- The visible back of a reception robot's neck, between its body and its ball head. Visitors push on it: 90 N by hand. Indoors.
- Datum: robot's axis at floor level, y to the rear, z up.
- Below: the body's top edge, a circle of radius 184 at z 636.
- In front: a collar meets it in the plane y 0, up to z 676. Above, an inner cover meets it in a plane that rises to the rear at 46.5 degrees from y 0, z 676.
- Frame threads M4, facing the rear: (±149, 30, 670) and (±35, 186, 822).
- Inner cover's posts for 2.9 mm screws: (±98, 152, 820) and (±70, 106, 715).
- A glued cap, 110 across, needs a flat seat at (0, 211, 833), facing 23 degrees downward.
- Room: |x| below 215 for the hanging arms, y below 264.
- 800 a year.

A curved skin with eight screw points, made 800 times a year, suits an ABS moulding. All screws face the rear, so the mould opens that way, and the wells need no slides.

The skin is drawn through ellipses. It starts as the body's 184 mm circle, 0.4 above it, narrows to 154 mm half width at z 720, and widens again toward the head. The slanted plane cuts it off at about z 932.

Walls are 3 mm. Four deep wells bring M4 heads down to the frame, so a push goes into metal there. Four smaller ones pull the inner cover against this one. The M4 holes are 5.2 mm, because a moulding this large scatters in size.

The curved back has no flat for the cap, so a pad 112 across stands out of it at the cap's angle. Inside corners between walls have a 1.5 mm radius. Sharp slanted edges and the wells' mouths get 0.3, since hands touch them.

The model, in build123d:

```python
"""Outer neck cover."""

import math
from collections import defaultdict
from functools import cache
from build123d import *

FAR = 1300  # past every piece
SEAM = 0.4
DRAFT = 0.7  # bosses, degrees
BODY_WALL = 3
CREASE, FEATHER = 25, 118  # degrees by which two faces turn at a corner that is rounded, and at an edge that is blunted
EDGE_R = 0.3
CLEAR = {2: 2.4, 2.5: 2.9, 2.9: 3.2, 3: 3.4, 3.5: 3.9, 4: 4.5, 5: 5.5, 6: 6.6}  # ISO 273 medium
WELL = {2.5: (5.4, 8, 1.8), 2.9: (6.2, 9, 2), 3: (6.4, 9.2, 2), 4: (8.6, 12, 3)}  # screw: bore, outside, floor
WELL_HOLE = {**CLEAR, 4: 5.2}  # the large covers' sizes scatter more
POST = {2.9: (2.4, 5.8, 26), 3.5: (2.9, 7, 32), 4: (5.6, 11, 60)}  # screw: pilot (M4: for its insert), outside, pilot's depth
INSERT_L = 8
COLLAR_TOP = 676
NECK_ROWS = [(636, 184, 184), (676, 167, 171), (720, 154, 169), (760, 156, 176), (800, 166, 192), (850, 176, 212), (900, 181, 231), (950, 184, 251)]  # height, half width, depth
NECK_CUT = 46.5
CAP_AT = (0, 211, 833)
CAP_TILT = -23
CAP_D = 110
NECK_WELLS = [(s * x, y, z) for s in (1, -1) for x, y, z in ((149, 30, 670), (35, 186, 822))]
NECK_POSTS = [(s * x, y, z) for s in (1, -1) for x, y, z in ((98, 152, 820), (70, 106, 715))]
HERE = Location()
ALONG_Y = Rot(-90, 0, 0)
FRONT = Plane.XZ.location  # local x, y are x, z; local z runs to the front
NECK_PLANE = Pos(0, 0, COLLAR_TOP) * Rot(NECK_CUT, 0, 0)
CAP = Pos(*CAP_AT) * Rot(CAP_TILT - 90, 0, 0)


def at(origin, z=(0, 0, 1), x=None):
    return Plane(origin, x_dir=x, z_dir=z).location


def tan(degrees):
    return math.tan(math.radians(degrees))


def figure(*run, r=0):
    """A flat outline: a point is reached by a line, a list of two by an arc, a longer list by a smooth curve. r rounds the corners."""
    with BuildSketch() as sketch:
        with BuildLine():
            here = run[0]
            for step in (*run[1:], run[0]):
                if isinstance(step, list):
                    (ThreePointArc if len(step) == 2 else Spline)(here, *step)
                elif math.dist(here, step) > 1e-6:
                    Line(here, step)
                here = step[-1] if isinstance(step, list) else step
        make_face()
        if r:
            fillet(sketch.vertices(), r)
    face = sketch.face()
    return face if face.normal_at().Z > 0 else -face


def block(x, y, z, place=HERE):
    (x0, x1), (y0, y1), (z0, z1) = sorted(x), sorted(y), sorted(z)
    return place * Solid.make_box(x1 - x0, y1 - y0, z1 - z0, Plane((x0, y0, z0)))


def above(low, place=HERE):
    return block((-FAR, FAR), (-FAR, FAR), (low, low + 2 * FAR), place)


def below(high, place=HERE):
    return above(high - 2 * FAR, place)


def rod(place, d, low, high, lean=0):
    """A round bar, d across at its low end; lean widens it upward."""
    foot = Plane((0, 0, low))
    return place * (Solid.make_cone(d / 2, d / 2 + (high - low) * tan(lean), high - low, foot) if lean else Solid.make_cylinder(d / 2, high - low, foot))


def spun(*run, place=HERE):
    """A body of revolution through points (radius, height)."""
    return place * Solid.revolve(FRONT * figure(*run), 360, Axis.Z)


def cut(*tools):
    add(list(tools), mode=Mode.SUBTRACT)


def keep(tool):
    add(tool, mode=Mode.INTERSECT)


def well(place, screw, long, grow=0):
    """The outside of a screw well, whose floor stands on the place."""
    return rod(place, WELL[screw][1] + 2 * grow, -grow, long, DRAFT)


def well_bore(place, screw, long):
    bore, _, floor = WELL[screw]
    return rod(place, bore, floor, long, DRAFT) + rod(place, WELL_HOLE[screw], -1, floor + 1)


def post(place, screw, long):
    """A cored screw post, whose top lies on the place."""
    pilot, outside, deep = POST[screw]
    flipped, straight = place * Rot(180, 0, 0), INSERT_L if screw == 4 else 1
    core = spun((0, -1), (pilot / 2, -1), (pilot / 2, straight), (pilot / 2 - (deep - straight) * tan(DRAFT), deep), (0, deep), place=flipped)
    return rod(flipped, outside, 0, long, DRAFT) - core


def creases(body, inside=True, least=CREASE):
    """The edges at which two faces turn by more than least degrees: the inside corners, or the outside ones."""
    sides = defaultdict(list)
    for face in body.faces():
        for edge in face.edges():
            sides[edge].append((face.normal_at(edge @ 0.5), edge % 0.5))
    pairs = [(edge, *pair) for edge, pair in sides.items() if len(pair) == 2]
    return [edge for edge, (n, along), (m, _) in pairs if n.get_angle(m) > least and (n.cross(m).dot(along) < 0) == inside]


def off_bosses(edges, bosses):
    """Those of the edges that belong to no well or post."""
    axes = [Axis(place.position, Plane(place).z_dir) for place, _, _ in bosses]
    return [edge for edge in edges if all((edge @ 0.5 - axis.position).cross(axis.direction).length > 0.65 * (POST | WELL)[screw][1] for axis, (_, screw, _) in zip(axes, bosses))]


def well_mouths(body, wells):
    """The edges at which the wells break through a curved skin."""
    edges = [edge for edge in creases(body, False) if edge.geom_type != GeomType.CIRCLE]
    others = off_bosses(edges, wells)
    return [edge for edge in edges if edge not in others]


def hollow(outside, room, half, wells=(), posts=(), r=0):
    """A moulded cover: what lies in half of the skin between outside and room, with its wells and posts (place, screw, length). r rounds the corners between its walls."""
    bosses = [*(well(*w) for w in wells), *(post(*p) for p in posts)]
    with BuildPart() as cover:
        add(outside)
        keep(half.fuse(*bosses) if bosses else half)
        cut(room.cut(*bosses) if bosses else room)
        if r:
            fillet(off_bosses(creases(cover.part), [*wells, *posts]), r)
        if wells:
            cut(*(well_bore(*w) for w in wells))
    return cover.part


REAR_HALF = above(SEAM / 2, ALONG_Y)
NECK_FRAME_WELLS = [(at(p, (0, 1, 0)), 4, 90) for p in NECK_WELLS]
NECK_JOINTS = [(at(p, (0, 1, 0)), 2.9, 70) for p in NECK_POSTS]


@cache
def neck_loft(inset):
    (z0, a0, b0), (z1, a1, b1) = NECK_ROWS[:2]
    rows = [(2 * z0 - z1, 2 * a0 - a1, 2 * b0 - b1), *NECK_ROWS]
    return Solid.make_loft([Pos(0, 0, z) * Rot(0, 0, -90) * Wire([Edge.make_ellipse(b - 1.06 * inset, a - 1.06 * inset)]) for z, a, b in rows])


@cache
def neck_body(inset):
    return neck_loft(inset) + rod(CAP * Rot(180, 0, 0), CAP_D + 2 - 1.2 * inset, inset, 30, 28)


half = REAR_HALF & below(0, NECK_PLANE) & above(NECK_ROWS[0][0] + SEAM)
with BuildPart() as cover:
    add(hollow(neck_body(0), neck_body(BODY_WALL), half, NECK_FRAME_WELLS + NECK_JOINTS, r=BODY_WALL / 2))
    fillet(well_mouths(cover.part, NECK_FRAME_WELLS + NECK_JOINTS), EDGE_R)
    fillet(creases(cover.part, False, FEATHER), EDGE_R)

result = cover.part
```
